Five times a year we need the foot of a rover's tail. It slides through sand and over stones, and its weight alone keeps the tail down when the rover brakes or backs up: at least 55 g is needed, about 190 mm behind the axle.

It hangs under a strip 14 mm wide, which ends 204 mm behind the axle and has 3.4 mm holes at 188 and 200 mm. The strip slopes: the ground lies 8.3 mm below its underside at 195 mm, and comes nearer by 10 degrees toward the rear. Forward is the usual direction, but it also has to ride up when reversing. The ground pushes with up to 12 N. Tungsten is too dear.

Weight in a small space and wear on sand and stones point to steel, so I mill the shoe from solid 303 stainless. At 31 mm wide it comes to about 64 g; in aluminium it would be 22 g.

In front, an 18 degree ramp starts from nothing at the strip's underside, so a stone meets no step. Over its first 20 mm the nose widens from the strip's 14 mm to the full width and turns stones aside. The sole is cut at 10 degrees to the strip and so lies flat on the ground. Its ends are rounded by 12 mm, which leaves about 8 mm flat.

For reversing, a toe rises at 45 degrees behind the strip's end, to 7 mm above its underside. Two M3 threads go right through, and the screws come from above, so the sole has no heads on it. The side outline is milled first, then the part is turned over, faced and tapered.

CAD program (CadQuery, mm):

```python
"""Tail shoe. The strip lies on z = 0. The nose narrows to the strip's width, and turns stones aside."""

from math import cos, radians, sin, tan
import cadquery as cq

PITCH = 10  # the body rests nose up on its tail
BODY_H = 70
AXLE_Z = -2.5
SHEET = 1.52
M3 = 3
TOP_Z = BODY_H / 2
FLOOR_Z = SHEET - TOP_Z
WHEEL_R = 72.5
TAIL_W = 14
TAIL_Y1 = 204
SHOE_W, SHOE_SCREW_Y, NOSE_L = 31, (188, 200), 20
SOLE_Y, SOLE_R, RAMP_ANGLE, TOE_ANGLE, TOE_H, TOE_R = (195, 210), 12, 18, 45, 7, 7
SOLE_Z = [AXLE_Z - FLOOR_Z + (y * sin(radians(PITCH)) - WHEEL_R) / cos(radians(PITCH)) for y in SOLE_Y]  # the ground, from the strip's underside
SHOE_Y0 = SOLE_Y[0] + SOLE_Z[0] / tan(radians(RAMP_ANGLE))
SHOE_Y1 = SOLE_Y[1] + (TOE_H - 2 - SOLE_Z[1]) / tan(radians(TOE_ANGLE))
SHOE_SCREWS = [(0, y) for y in SHOE_SCREW_Y]


def shoe_body():
    """A ramp that runs out on the strip without a step, a flat sole, and a toe that rides up in reverse."""
    heel = TAIL_Y1 + TOE_R / 2
    return (
        cq.Workplane("YZ")
        .polyline([(SHOE_Y0, 0), *zip(SOLE_Y, SOLE_Z), (SHOE_Y1, TOE_H - 2), (SHOE_Y1, TOE_H), (heel + TOE_H, TOE_H), (heel, 0)])
        .close()
        .extrude(SHOE_W / 2, both=True)
        .edges("|X")
        .filter(lambda e: e.Center().z < SOLE_Z[1] / 2)
        .fillet(SOLE_R)
        .edges("|X")
        .edges(cq.selectors.NearestToPointSelector((0, heel, 0)))
        .fillet(TOE_R)
    )


nose = (
    cq.Workplane("XY")
    .polyline([(TAIL_W / 2, SHOE_Y0), (SHOE_W / 2, SHOE_Y0), (SHOE_W / 2, SHOE_Y0 + NOSE_L)])
    .close()
    .extrude(SOLE_Z[0])
)
screws = cq.Workplane("XY").pushPoints(SHOE_SCREWS).circle(M3 / 2).extrude(SOLE_Z[0])

result = shoe_body().cut(nose).cut(nose.mirror("YZ")).cut(screws)
```
